We need a stiffener for the corner between roof and side wall of an outdoor switchgear box, welded from 3 mm stainless 304 sheet. Take the inner corner as datum. In nine places the part meets an 8 mm stainless plate under the roof, whose edge stops 4 mm short of the wall. In four it meets the roof itself, where the fold has an inside radius of 4 mm. The same part should serve both.

The box carries insulators that get pulled sideways: 500 N, 545 mm above the roof, with the walls 202 mm apart. On one side a single stiffener takes the whole reaction, about 1,350 N up or down the wall. A bracket inside begins 36 mm from the wall, so stay clear of it. Each box has 13, which makes 7,800 a year.

The part only has to join two faces at a right angle, so it is a flat plate, laser-cut from 3 mm stainless 304 like the sheet it is welded to. No bend is needed.

It reaches 34 mm along the roof, 2 mm short of the bracket, and 35 mm down the wall. The inner corner is cut off by 6 × 6 mm. That clears the 4 mm fold radius, and also the gap beside the 8 mm plate, so one shape fits all 13 places.

The wall edge is left 29 mm long. At 1,350 N it carries a mean shear of 1,350 / (29 × 3) = 16 MPa. The roof edge is 28 mm long and carries more, since its middle lies 20 mm from the wall: 1,350 × 20 / (3 × 28² / 6) = 69 MPa in bending and 1,350 / (28 × 3) = 16 MPa in direct pull, 85 MPa together. Stainless 304 yields at about 210 MPa, so it holds. The long side slopes, since the outer corner would add weight and little stiffness. Both tips end 5 mm wide instead of in a point, which would burn away in welding.

CAD program (OpenSCAD, mm):

```openscad
// Gusset.

$fn = 96;

GUSSET = [34, 35];
GUSSET_T = 3;

reach = GUSSET[0];
drop = GUSSET[1];

module gusset() {
    linear_extrude(GUSSET_T, center = true)
        polygon([[0, -6], [0, -drop], [5, -drop], [reach, -5], [reach, 0], [6, 0]]);
}

gusset();
```
